This is the turning post of a hand-worked truck crane. It stands in a fixed tube and carries the mast. Heights are above the truck's bed.

- Upper support: a bush of 85 mm bore, from 234 to 264. The tube's mouth is at 267; its bore is 87 mm down to 175 and 85.6 mm below.
- Lower support: a roller bearing, 72 mm outside, from 20 to 43, pressed in from below and kept by a circlip in a 75 × 2.65 groove. The floor is at 10.
- A 44 mm washer and its screw reach the bearing from above.
- A 12 mm lock screw at 222 reaches to 37 mm from the axis and must hold in eight directions.
- On top, a flange with a 96.4 mm bore, 10 mm thick, has its underside at 301 and is welded on.
- Tipping moment: 6.7 kNm, and 9.4 kNm in overload.
- 1,500 a year, greased.

Two supports 217 mm apart turn 6.7 kNm into 31 kN each. I turn the spindle from S355 tube, 101.6 × 25, which welds well. Its 51.6 mm bore lets the washer through.

The journal is 84.95 mm. Below it a band of 84 mm carries the lock holes, and the shank is 80 mm, which clears the raw tube by 2.8 mm a side. Each step has a sloping lead-in for assembly.

The eight holes are 13 mm wide and 5.5 mm deep, so the screw's tip stays 0.5 mm off their floor and never pushes the spindle sideways. This ring of holes is the weakest section: about 162 MPa, and 226 MPa in overload.

The collar starts at 269, 2 mm above the tube, so the bearing takes the weight. A 5 mm radius under it ends where the bush begins. The 96 mm spigot is 5 mm high, half the flange's thickness, leaving room for a second weld inside the bore.

CAD program (OpenSCAD, mm):

```openscad
// Spindle. Its heights are those above the truck's bed.

$fn = 96;

PEDESTAL_D = 101.6;
LOCK_Z = 222;
BEARING_D = 72;
BEARING_W = 23;
BEARING_Z = 20;
CLIP_GROOVE_D = 75;  // to DIN 472
CLIP_GROOVE_W = 2.65;
SPINDLE_WALL = 25;  // turned from tube as wide as the pedestal
SPINDLE_FOOT = 12;
SHOULDER_Z = 269;
SHOULDER_R = 5;
SPINDLE_EDGE = 1;
SPINDLE_D = 80;  // shank, lock band and journal
BAND_D = 84;
JOURNAL_D = 84.95;
BAND_Z = 200;  // where these begin, each above a lead-in
JOURNAL_Z = 233;
SPINDLE_RAMP = 4;
NOTCHES = 8;  // blind holes round the band, which take the lock screw's tip
NOTCH_D = 13;
NOTCH_DEPTH = 5.5;
SPIGOT_D = 96;
SPIGOT_L = 5;
FLANGE_Z = 311;
SWIVEL_FLANGE_T = 10;
STEP_Z = FLANGE_Z - SWIVEL_FLANGE_T;
BORE_D = PEDESTAL_D - 2 * SPINDLE_WALL;

// [diameter, height] from the foot to the top of the journal.
spindle_shank = [
    [SPINDLE_D - 2 * SPINDLE_EDGE, SPINDLE_FOOT],
    [SPINDLE_D, SPINDLE_FOOT + SPINDLE_RAMP],
    [SPINDLE_D, BAND_Z - 3 * SPINDLE_RAMP],
    [BAND_D, BAND_Z],
    [BAND_D, JOURNAL_Z - SPINDLE_RAMP],
    [JOURNAL_D, JOURNAL_Z]
];

// The fillet between journal and shoulder.
shoulder = [
    for (a = [180 : -3.75 : 90])
        [JOURNAL_D + 2 * SHOULDER_R * (1 + cos(a)), SHOULDER_Z - SHOULDER_R * (1 - sin(a))]
];

head = [
    [PEDESTAL_D, SHOULDER_Z],
    [PEDESTAL_D, STEP_Z],
    [SPIGOT_D, STEP_Z],
    [SPIGOT_D, STEP_Z + SPIGOT_L]
];

// Down the inside: bore, bearing seat, clip groove and lead-in.
inside = [
    [BORE_D, STEP_Z + SPIGOT_L],
    [BORE_D, BEARING_Z + BEARING_W],
    [BEARING_D, BEARING_Z + BEARING_W],
    [BEARING_D, BEARING_Z],
    [CLIP_GROOVE_D, BEARING_Z],
    [CLIP_GROOVE_D, BEARING_Z - CLIP_GROOVE_W],
    [BEARING_D, BEARING_Z - CLIP_GROOVE_W],
    [BEARING_D, SPINDLE_FOOT + SPINDLE_EDGE],
    [BEARING_D + SPINDLE_EDGE, SPINDLE_FOOT]
];

module notch() {
    rotate([0, 90, 0])
        rotate_extrude()
            polygon([
                [0, -0.3 * NOTCH_D],  // the drill's point
                [NOTCH_D / 2, 0],
                [NOTCH_D / 2, NOTCH_D],
                [0, NOTCH_D]
            ]);
}

module spindle() {
    difference() {
        rotate_extrude()
            polygon([for (p = concat(spindle_shank, shoulder, head, inside)) [p[0] / 2, p[1]]]);

        for (i = [0 : NOTCHES - 1])
            rotate([0, 0, i * 360 / NOTCHES])
                translate([BAND_D / 2 - NOTCH_DEPTH, 0, LOCK_Z])
                    notch();
    }
}

spindle();
```
